Motors travel with a ground 19 mm shaft standing 35 mm out of the mounting face, and it must arrive without dents or rust from fingers. A key 6 mm wide is already fitted; it runs from 7 to 32 mm off the face and its top lies 12 mm from the shaft's axis. A 3 mm spigot surrounds the shaft's foot and has to stay free. The customer pulls this cover off by hand and throws it away, yet it may not fall off in the carton. We ship 20,000 a year.

It is thrown away after one use, so it should be one cheap soft moulding that holds by itself. LDPE gives enough to grip and cannot scratch a ground shaft.

I let the mould's draft do the gripping. The bore is 19.35 mm at the mouth, so it starts easily, and with 0.6 degrees a side it narrows to about 18.7 at the closed end. The last 12 mm or so therefore stretch over the shaft. A channel 7 mm wide, reaching 12.5 mm from the axis at the mouth, passes the key with play all along and stops the cover turning. The wall is 1.1 mm. At 31.5 mm overall, the mouth ends 4.6 mm from the mounting face, clear of the spigot.

The part in build123d (millimetres):

```python
"""Shipping sleeve."""

from build123d import *

SHAFT_D = 19  # h6
KEY = (6, 6, 25)  # DIN 6885 A
KEYWAY_DEPTH = 3.5
SLEEVE_L = 31.5
SLEEVE_WALL = 1.1
SLEEVE_BORE = 19.35  # at its mouth; the draft closes it on the shaft
MOULD_DRAFT = 0.6


def sleeve_body(wall):
    """The sleeve's outside, or with no wall its bore; the mouth is at z = 0."""
    with BuildPart() as body:
        with BuildSketch() as mouth:
            Circle(SLEEVE_BORE / 2 + wall)
            Rectangle(SHAFT_D / 2 + KEY[1] - KEYWAY_DEPTH + 0.5 + wall, KEY[0] + 1 + 2 * wall, align=(Align.MIN, Align.CENTER))
            fillet(mouth.vertices().group_by(Axis.X)[-1], 0.6 + wall)
        extrude(amount=SLEEVE_L - SLEEVE_WALL + wall, taper=MOULD_DRAFT)
        if wall:
            chamfer(body.faces().sort_by(Axis.Z)[-1].edges(), 0.5)
    return body.part


with BuildPart() as sleeve:
    add(sleeve_body(SLEEVE_WALL))
    add(sleeve_body(0), mode=Mode.SUBTRACT)

result = sleeve.part
```
